Inside a floor robot's station, one part has to hold two lift-out water tanks (90 N together when full), a mains vacuum motor and a dust box, and carry pumps and electrical units on its back. From the station's middle at floor level, y rearward: the tanks' feet are 193 mm long, 97 and 110 mm wide, centred on x −137 and −6 at y −22, and stand at height 164.5. The motor's soft cup, 69.4 mm across, is centred on (126.5, −15). The dust box is screwed down at (84, −72), (84, 56) and (170, 56), height 270. Support is offered at height 128 at (±162, −98), (±120, 40) and (8, −20). The rear units mount on the plane y = 90, and so does the rear cover, by six screws. The station's shell is screwed down at x −150, −50, 38 and 165, y 83.5, height 362. The dust pipe's elbow, 33 mm across, comes in through the back at x 115, height 320; the motor's exhaust and two cables also pass through the back. Under the floor, at height 156, hangs the Hall sensor of the clean tank's float, whose axis is at (24, 58). A spilt tank must not wet the motor. Yearly need: 50,000.

A tub suits this best: it catches spills and is stiff. With mains parts on it, it is flame-retardant ABS, and at 50,000 a year it is injection moulded, drawn vertically, with one large slide for the back's bosses and holes.

The walls are 2.8 mm thick and the floor 2.5. Such a floor would sag under 90 N between the outer supports, so besides four hollow legs, 20 mm across, a prop stands under the middle. The legs are open from above for their screws.

A partition at x = 61 rises 120 mm from the floor between the tanks and the motor. It is 4.2 mm thick at its foot and thins upward by its draft. A low wall parts the two tanks, and each of the three wells has a 6 mm drain near the front, away from the electrical units.

The motor's cup is pressed into a 69 mm ring, and three hollow pillars carry the dust box. The rear bosses all end at y = 90, with three ribs across the back between them.

The model, in CadQuery:

```python
"""Inner frame."""

from math import copysign, cos, radians, sin, tan
import cadquery as cq

DRAFT, WALL = 0.6, 2.5
SCREW, SMALL_SCREW = 2.9, 2.2  # thread-forming screws for plastics
BOSS = {SCREW: 6.2, SMALL_SCREW: 4.8}
PILOT = {SCREW: 2.4, SMALL_SCREW: 1.85}
CLEAR = {SCREW: 3.2, SMALL_SCREW: 2.5}
PILOT_DEPTH = 9
EAR = 2
PEG = 2
PEG_OFF = 5.5
ROBOT_Y = -50  # its centre when docked
HALL_REACH = 9
SKIN = 3
STEP_Z = 365
DIRTY_X = -137
CLEAN_X = -6
BOX_X = (65, 188)
BOX_MIDDLE = sum(BOX_X) / 2
INNER, INNER_Z, MOUNT_Y = (192, -123.5, 82), (162, 346), 90  # the frame's half width, front and rear; its bosses' tips
TANK_Z = INNER_Z[0] + WALL
LEGS = ((162, -98), (120, 40))
PROP = (8, -20)
LEG_Z = 128
SHELL_SCREWS, SHELL_SCREW_Y = (-150, -50, 38, 165), 83.5
COVER_SCREWS = ((-142, 333), (-60, 333), (84, 335), (-146, 175), (22, 175), (160, 175))
PORT_X = (DIRTY_X - 28, DIRTY_X + 28, CLEAN_X)
FLOATS = ((DIRTY_X + 9, 99.5), (CLEAN_X + 30, 58))
HALL_LUGS = [(x - HALL_REACH, y) for x, y in FLOATS]  # each sensor lies on its float's axis
PARTITION_X, PARTITION_TOP = 61, 285
PIPE_ANGLE = 36
PIPE_R = 195
PIPE = (PIPE_R * sin(radians(PIPE_ANGLE)), ROBOT_Y + PIPE_R * cos(radians(PIPE_ANGLE)))
DUST_INLET_Z, BOX_FLOOR, BOX_SCREWS, SUCTION = 320, 270, ((84, -72), (84, 56), (170, 56)), (BOX_MIDDLE, -15)
WELL_DRAINS = ((-82, -70), (-67, -70), (104, -62))
PUMP_Z = 300
PUMP_EAR = 19
CELL = (-40, 228)
VALVE = (-34, 178)
BLOWER = (-96, 222)
SUPPLY, CONTROL, CONTROL_HOLES = (56, 270), (162, 265), ((-20, -64), (8, -64), (-20, 64), (8, 64))
MOUNTS = {
    "air pump": ((PORT_X[1], PUMP_Z), ((-PUMP_EAR, 0), (PUMP_EAR, 0))),
    "water pump": ((PORT_X[2], PUMP_Z), ((-PUMP_EAR, 0), (PUMP_EAR, 0))),
    "cell": (CELL, ((18, -15), (18, 15))),
    "valve": (VALVE, ((-25, 0), (25, 0))),
    "blower": (BLOWER, ((-31, 31), (31, 31))),
    "supply": (SUPPLY, ((0, -61), (0, 61))),
    "control": (CONTROL, CONTROL_HOLES),
}


def rect(u0, u1, v0, v1):
    return cq.Sketch().push([((u0 + u1) / 2, (v0 + v1) / 2)]).rect(u1 - u0, v1 - v0).reset()


def discs(d, *centres):
    return cq.Sketch().push(centres).circle(d / 2).reset()


def both(*points):
    """The points and their mirror images across x = 0."""
    return [(side * u, v) for u, v in points for side in (-1, 1)]


def taper(height, draft=DRAFT):
    return height * tan(radians(draft))


def prism(sketch, a, b, axis="z", draft=DRAFT):
    """The sketch, laid across the axis at a and drawn in by the draft on its way to b. Across y it reads (x, z)."""
    plane, origin, way = {"z": ("XY", (0, 0, a), b - a), "y": ("XZ", (0, a, 0), a - b)}[axis]
    solid = cq.Workplane(plane, origin=origin).placeSketch(sketch).extrude(abs(way), taper=draft)
    return solid if way > 0 else solid.mirror(plane, origin)


def block(sketch, a, b, axis="z"):
    return prism(sketch, a, b, axis, 0)


def bosses(body, points, root, tip, screw=SCREW, depth=PILOT_DEPTH):
    """Bosses with pilot holes for thread-forming screws."""
    body = body.union(prism(discs(BOSS[screw] + 2 * taper(abs(tip - root)), *points), root, tip))
    return body.cut(prism(discs(PILOT[screw], *points), tip, tip + copysign(depth, root - tip)))


MOUNT_SCREWS = {name: [(x + u, z + v) for u, v in holes] for name, ((x, z), holes) in MOUNTS.items()}

(x, y0, y1), (z0, z1) = INNER, INNER_Z


def tub(inset):
    return (
        rect(inset - x, x - inset, y0 + inset, y1 - inset)
        .vertices("<Y").fillet(18 - inset).reset()
        .vertices(">Y").fillet(8 - inset).reset()
    )


mounts = [*COVER_SCREWS, *(at for points in MOUNT_SCREWS.values() for at in points)]
tabs = [(u, SHELL_SCREW_Y) for u in SHELL_SCREWS]

body = (
    prism(tub(0), z1, z0)
    .union(prism(discs(20, *both(*LEGS)), z0, LEG_Z))
    .union(prism(discs(11, PROP), z0, LEG_Z))
    .union(prism(discs(BOSS[SCREW] + 0.3, *mounts), y1 - 3, MOUNT_Y, "y"))
)
for z in (232, 275, 316):
    body = body.union(prism(rect(-150, 90, z - 0.9, z + 0.9), y1 - 3, y1 + 0.8, "y"))
for u, v in tabs:
    body = body.union(block(rect(u - 6, u + 6, y1 - 1, v + 3.6).vertices().fillet(1).reset(), z1 - 3, z1))
body = body.cut(prism(tub(2.8), z1, TANK_Z))
body = bosses(body, tabs, z1, STEP_Z - SKIN)
body = body.union(prism(rect(-76.5, -73.5, y0 + 3.2, y1 - 3.2), TANK_Z, TANK_Z + 50))

# The partition keeps water, and a hand in the empty well, from the mains motor
partition = prism(rect(PARTITION_X - 2.1, PARTITION_X + 2.1, y0 - 5, y1 + 5), TANK_Z, PARTITION_TOP)
body = body.union(partition.intersect(prism(tub(1), z1, z0)))

# The suction motor's seat, and the dust box's pillars
body = (
    body.union(prism(discs(73, SUCTION), TANK_Z, TANK_Z + 5))
    .cut(prism(discs(69, SUCTION), TANK_Z + 5, TANK_Z))
    .union(prism(discs(16, *BOX_SCREWS), TANK_Z, BOX_FLOOR - 10))
)
body = bosses(body, BOX_SCREWS, BOX_FLOOR - 10, BOX_FLOOR)
body = (
    body.cut(prism(discs(11.5, *BOX_SCREWS), z0, BOX_FLOOR - 12.5))
    .cut(prism(discs(15.4, *both(*LEGS)), TANK_Z, LEG_Z + EAR))
    .cut(prism(discs(6, PROP), TANK_Z, LEG_Z + WALL))
    .cut(block(discs(9, (DIRTY_X, PROP[1]), (CLEAN_X, PROP[1])), TANK_Z, TANK_Z - 0.4))  # room for the tanks' gate marks
    .cut(block(discs(6, *WELL_DRAINS), TANK_Z, z0))  # let a spill out of each well, far from the units on the back
)

# The boss of a unit that has one screw, with a web behind it that carries the peg
lug_x, lug_y = HALL_LUGS[1]
web = cq.Sketch().push([(lug_x - PEG_OFF / 2, lug_y)]).slot(PEG_OFF, PEG + 0.8 + 2 * taper(6)).reset()
body = body.union(prism(web, z0, z0 - 6))
body = body.union(prism(discs(PEG, (lug_x - PEG_OFF, lug_y)), z0 - 6, z0 - 7.4, draft=5))
body = bosses(body, [HALL_LUGS[1]], z0, z0 - 6, screw=SMALL_SCREW, depth=6)

body = body.cut(block(discs(CLEAR[SCREW], *both(*LEGS)), LEG_Z, LEG_Z + EAR))
body = body.cut(block(discs(PILOT[SCREW], *mounts), MOUNT_Y, MOUNT_Y - 8.4, "y"))

# The suction motor's exhaust, and the ways of its cable and the front loom, as (x, z)
exhaust = cq.Sketch().push([(u, 184) for u in range(69, 124, 9)]).slot(21, 5, 90).reset()
body = body.cut(block(exhaust, y1 - 8, y1 + 2, "y"))
body = body.cut(block(discs(13, (145, 184), (70, 240)), y1 - 8, y1 + 2, "y"))

inlet = (
    cq.Sketch()
    .polygon(
        [
            (PIPE[0] - 18.6, z1 + 1),
            (PIPE[0] - 18, DUST_INLET_Z - 18),
            (PIPE[0] + 18, DUST_INLET_Z - 18),
            (PIPE[0] + 18.6, z1 + 1),
            (PIPE[0] - 18.6, z1 + 1),
        ]
    )
    .vertices("<Y")
    .fillet(17)
    .reset()
)
body = body.cut(block(inlet, y1 - 8, y1 + 2, "y"))

result = body
```
